- Carries a screwdriving head along rails inside a covered beam; the head hangs on outside, below the beam.
- Datum: x from the head's middle, y from the machine's front edge, z above the bench.
- Four guide blocks: faces at y 402, centres at x ±29.5, z 453 and 520, M4 threads 26 mm square.
- Belt clamp: front at y 398, lower side z 470.6, M3 threads at x ±8.5, z 474.6.
- Shaft support at the right end of travel: reaches y 396.5, z 476.5 to 501.5, from x 20.5 outward.
- Cover: inside at y 377.5 and z 538.5. Slot below: y 388.5 to 399.5, z 430.5 to 432.
- Bumpers meet it at x ±58, y 396, z 504.
- Head: face at y 390, M5 screws at x 0 and ±32, 4 mm dowels at ±22, all at z 420.
- Load: 7.2 kg, at worst all at y 272.
- 200 a year.

The head tries to bend the neck that passes through the slot: 71 N × 122 mm = 8.6 N m. An 8 mm tongue, 78 mm wide, still has 571 mm³ across its five holes, so the stress is 15 MPa. It also runs with 1.5 mm free on each side of the slot.

I mill the whole carriage from one 6061 plate, because a separate neck would add a joint right where the head's position is decided. Block seats, groove and holes come from one set-up.

The body is 12 mm thick and 116 wide, which brings its edges to the bumpers. A groove 4 mm deep takes the belt clamp, so its screws pull it onto a machined floor. At the right end a pocket 7 mm deep lets the carriage run over the shaft support with 1.5 mm to spare; 5 mm of plate remain there. The top ends at z 537.3, 1.2 below the cover. Inside corners have a 6.5 mm radius for a stout cutter.

CAD program (build123d, mm):

```python
"""X carriage. Its tongue hangs out through the beam guard; the groove takes the belt clamp, and at its right end the steady."""

import math
from collections import namedtuple
from build123d import *

SHEET = 1.5
BEAM_Z = (432, 540)
WEB_Y = 426
PLATE_T = 8
HEAD_X = -166
Guide = namedtuple("Guide", "size rail_h pitch m sink width height length under across along thread nipple")
G15 = Guide(15, 12.5, 60, 4, 5.3, 34, 24, 57, 4.5, 26, 26, 6, (18.5, 5, 5.7))
BLOCK_STEP = 29.5
X_RAIL_Z = (453, 520)
TEETH = 20
BELT_PITCH = 3
TURN, BELTS = TEETH * BELT_PITCH, {"X": 1335, "Y": 1050, "Z": 639}  # 60 mm a turn
WHEEL_Z = (5, 23)
STEADY_W = 5
STEADY_Z = WHEEL_Z[1] + 0.5
STEADY_HALF = 12.5
STEADY_TOP = STEADY_Z + STEADY_W + 1
CLAMP_Y = -14.4
CLAMP_TOP = 28
CLAMP_SCREW = 8.5
Drive = namedtuple("Drive", "plane span sensor clamp")
X_MOTOR_X = 315
X_DRIVE = Drive(Plane((X_MOTOR_X, WEB_Y, 489), (1, 0, 0), (0, -1, 0)), (BELTS["X"] - TURN) / 2, -43, HEAD_X - X_MOTOR_X)
CARRIAGE_Y, BRIDGE_Z, BRIDGE_SCREWS, BRIDGE_DOWELS = (390, 402), 420, (-32, 0, 32), (-22, 22)
CLEAR = {3: 3.4, 4: 4.5, 5: 5.5, 6: 6.6, 10: 11}
UP, DOWN, RIGHT, LEFT, REAR, FRONT = (Vector(v) for v in [(0, 0, 1), (0, 0, -1), (1, 0, 0), (-1, 0, 0), (0, 1, 0), (0, -1, 0)])
CUT, BOTH, STANDING = Mode.SUBTRACT, (-1, 1), (Align.CENTER, Align.CENTER, Align.MIN)


def facing(at, way):
    return Plane(origin=at, z_dir=way).location


def upright(y):
    return Plane.XZ.offset(-y)


def outline(plane, corners):
    """A polygon; a third number rounds that corner."""
    with BuildSketch(plane) as sketch:
        with BuildLine():
            Polyline(*[c[:2] for c in corners], close=True)
        make_face()
        for corner in corners:
            if len(corner) == 3 and corner[2]:
                fillet(sketch.vertices().sort_by_distance((*corner[:2], 0))[0], corner[2])
    return sketch.sketch


def oblong(x0, x1, y0, y1, r=0):
    return [(x0, y0, r), (x1, y0, r), (x1, y1, r), (x0, y1, r)]


def symmetric(half):
    return [*half, *[(-c[0], *c[1:]) for c in reversed(half)]]


def square(width, depth):
    return sorted({(i * width / 2, k * depth / 2) for i in BOTH for k in BOTH})


def prism(plane, corners, amount, mode=Mode.ADD, taper=0):
    extrude(outline(plane, corners), abs(amount), dir=plane.z_dir * math.copysign(1, amount), taper=taper, mode=mode)


def block(x0, x1, y0, y1, z0, z1, mode=Mode.ADD):
    with Locations(((x0 + x1) / 2, (y0 + y1) / 2, (z0 + z1) / 2)):
        Box(abs(x1 - x0), abs(y1 - y0), abs(z1 - z0), mode=mode)


def rods(points, way, d, length, mode=Mode.ADD):
    with Locations(*[facing(p, way) for p in points]):
        Cylinder(d / 2, length, align=STANDING, mode=mode)


def holes(points, way, d, depth):
    rods(points, way, d, depth, CUT)


def on(plane, points, z=0):
    return [plane.from_local_coords((x, y, z)) for x, y in points]


def block_holes(guide, steps=(0,)):
    """Along and across the rail."""
    return [(s + a, b) for s in steps for a, b in square(guide.along, guide.across)]


CORE_TOP = BEAM_Z[1] - SHEET
TONGUE_Y = (CARRIAGE_Y[0], CARRIAGE_Y[0] + PLATE_T)
BLOCK_PAIR = block_holes(G15, (-BLOCK_STEP, BLOCK_STEP))
CARRIAGE_SCREWS = [(x, rail + z) for rail in X_RAIL_Z for x, z in BLOCK_PAIR]
BRIDGE_HALF = 39

half, low, belt = BLOCK_STEP + G15.length / 2, BEAM_Z[0] + 3, X_DRIVE.plane.origin.Z
face, t = upright(CARRIAGE_Y[0]), CARRIAGE_Y[1] - CARRIAGE_Y[0]
with BuildPart() as p:
    prism(face, symmetric([(BRIDGE_HALF, BRIDGE_Z - 8, 2), (BRIDGE_HALF, low, 6.5), (half, low, 2), (half, CORE_TOP - 1.2, 2)]), -t)
    block(-half, half, WEB_Y - CLAMP_TOP, CARRIAGE_Y[1], belt + CLAMP_Y - 4.2, belt + STEADY_HALF + 1, CUT)
    prism(upright(CARRIAGE_Y[1]), oblong(15, half + 10, belt - STEADY_HALF - 1, belt + STEADY_HALF + 1, 6.5), CARRIAGE_Y[1] - WEB_Y + STEADY_TOP + 1.5, CUT)
    holes(on(face, CARRIAGE_SCREWS), REAR, CLEAR[4], t)
    holes(on(face, [(s * CLAMP_SCREW, belt + CLAMP_Y) for s in BOTH]), REAR, CLEAR[3], t)
    block(-half, half, TONGUE_Y[1], CARRIAGE_Y[1], 0, low, CUT)
    holes(on(face, [(x, BRIDGE_Z) for x in BRIDGE_SCREWS]), REAR, CLEAR[5], t)
    holes(on(face, [(x, BRIDGE_Z) for x in BRIDGE_DOWELS]), REAR, 4, t)

result = p.part
```
